We need the rear skin of a robot's pedestal, which also serves as its connection panel. Sizes are in mm: heights from the floor, sideways positions from the centre plane, with plus toward the left side wall.

It stands on a plate at 175 and ends under a top sheet at 1178. Flat side panels, 400 apart outside, meet it 112 behind the column's axis. Its back may lie up to 360 behind that axis.

On the back wall:
- mains socket, 22 body, M3 on 26 square, at +115, height 215
- sensor socket, 16 body, M3 on 20 square, at +115, height 275
- nine spare openings for 16 bodies: +115 at 330, 385, 450 and 505; −115 at those heights and 275
- air unit outside, held by two M5 screws from inside, 40 apart, height 555; its hose grommet needs 22.3 at −72

Both sockets are fitted from outside. IP54; 200 a year.

The panel has to close three sides and carry a dozen connections, so it is one sheet of 2 mm DC01, laser cut flat and bent into a U. Every opening is cut in the same pass as the outline.

Four 45° bends give two sloping corners, each set back 28 mm, and leave a flat back wall 345 mm behind the column's axis. The ports at 115 mm either side stay well clear of the bends.

The sockets go in from outside, where no hand can hold a nut behind them. Their eight M3 threads are therefore tapped straight into the sheet: 2 mm is four turns, enough for a light socket. The air unit brings its own threads and gets two 5.5 mm clearance holes.

The sensor and spare ports are all 16.2 mm, so one size of plug closes any that is not in use. At the sensor port the four M3 holes lie 14.1 mm from the centre, outside the plug's 22 mm head; without its socket they need short screws with sealant as well. Top and bottom edges are straight; the bottom one is welded to the plate on which it stands.

The part in FreeCAD (millimetres):

```python
"""Column shroud."""

import math

import FreeCAD as App
import Part
from FreeCAD import Vector

CLEAR = {2.5: 2.9, 3: 3.4, 4: 4.5, 5: 5.5, 6: 6.6, 8: 9, 12: 13.5}
EDGE_BREAK = 0.3  # on the cut edges of plates, panels and tubes that a hand meets
DECK_Z = 170
PLINTH_T = 5
TOP = 1180
REAR = -345
PANEL_X = -112
HALF = 200
CORNER = 28
SHEET = 2
BEND_R = 2.5
WALL_Z = DECK_Z + PLINTH_T
PANEL_HOLE = 22.3
INLET_AT = (115, 215)
SENSOR_AT = (115, 275)
INLET_SCREWS = 26
SENSOR_SCREWS = 20
PORT_D = 16.2
SPARE_PORTS = [(115, z) for z in (330, 385, 450, 505)] + [(-115, z) for z in (275, 330, 385, 450, 505)]
AIR_Z = 555
AIR_SCREWS = 40
AIR_OUTLET = -72
X, Z = Vector(1, 0, 0), Vector(0, 0, 1)


def grid(centre, pitch, counts=(2, 2)):
    return [(centre[0] + (i - (counts[0] - 1) / 2) * pitch[0], centre[1] + (j - (counts[1] - 1) / 2) * pitch[1])
            for i in range(counts[0]) for j in range(counts[1])]


def drilled(shape, places, d, depth):
    """Holes through the rear wall at the given (y, z) places."""
    return shape.cut([Part.makeCylinder(d / 2, depth + 1, Vector(REAR - 0.5, y, z), X) for y, z in places])


def break_edges(shape, edges, size):
    """Cut edges are dressed by hand before the coat; a size of 0 leaves the blank as it is cut."""
    return shape.makeChamfer(size, edges) if size else shape


def rounded(points, radius):
    """Edges of an open polyline with an arc at each inner corner."""
    edges = []
    start = points[0]
    for before, corner, after in zip(points, points[1:], points[2:]):
        a = (before - corner).normalize()
        b = (after - corner).normalize()
        half = a.getAngle(b) / 2
        p = corner + a * (radius / math.tan(half))
        q = corner + b * (radius / math.tan(half))
        middle = corner + (a + b).normalize() * (radius / math.sin(half) - radius)
        edges += [Part.LineSegment(start, p).toShape(), Part.Arc(p, middle, q).toShape()]
        start = q
    edges.append(Part.LineSegment(start, points[-1]).toShape())
    return edges


def folded(points, z, t=SHEET, radius=BEND_R):
    """Section of a bent sheet whose outside runs through the points and turns left at each."""
    outside = [Vector(x, y, z) for x, y in points]
    normals = [Z.cross((b - a).normalize()) for a, b in zip(outside, outside[1:])]
    inside = [point + (a + b) * (t / (1 + a.dot(b)))
              for point, a, b in zip(outside, normals[:1] + normals, normals + normals[-1:])]
    edges = rounded(outside, radius + t)
    edges.append(Part.LineSegment(outside[-1], inside[-1]).toShape())
    edges += rounded(inside[::-1], radius)
    edges.append(Part.LineSegment(inside[0], outside[0]).toShape())
    return Part.Face(Part.Wire(edges))


SHROUD_FOLD = [(PANEL_X, HALF), (REAR + CORNER, HALF), (REAR, HALF - CORNER), (REAR, CORNER - HALF), (REAR + CORNER, -HALF), (PANEL_X, -HALF)]
SOCKET_THREADS = grid(INLET_AT, (INLET_SCREWS,) * 2) + grid(SENSOR_AT, (SENSOR_SCREWS,) * 2)


def cut_edges(faces):
    """The long edges of those faces of a sheet that the laser has cut."""
    cut = [face for face in faces if isinstance(face.Surface, Part.Plane) and face.Area < SHEET * face.OuterWire.Length / 2]
    return [edge for face in cut for edge in face.Edges if edge.Length > 5 * SHEET]


piece = folded(SHROUD_FOLD, WALL_Z).extrude(Z * (TOP - SHEET - WALL_Z))
piece = break_edges(piece, cut_edges(piece.Faces), EDGE_BREAK)
piece = drilled(piece, [SENSOR_AT, *SPARE_PORTS], PORT_D, SHEET)
piece = drilled(piece, SOCKET_THREADS, 3, SHEET)
piece = drilled(piece, [INLET_AT, (AIR_OUTLET, AIR_Z)], PANEL_HOLE, SHEET)
piece = drilled(piece, grid((0, AIR_Z), (AIR_SCREWS, 0), counts=(2, 1)), CLEAR[5], SHEET)

result = piece
Part.show(result)
```
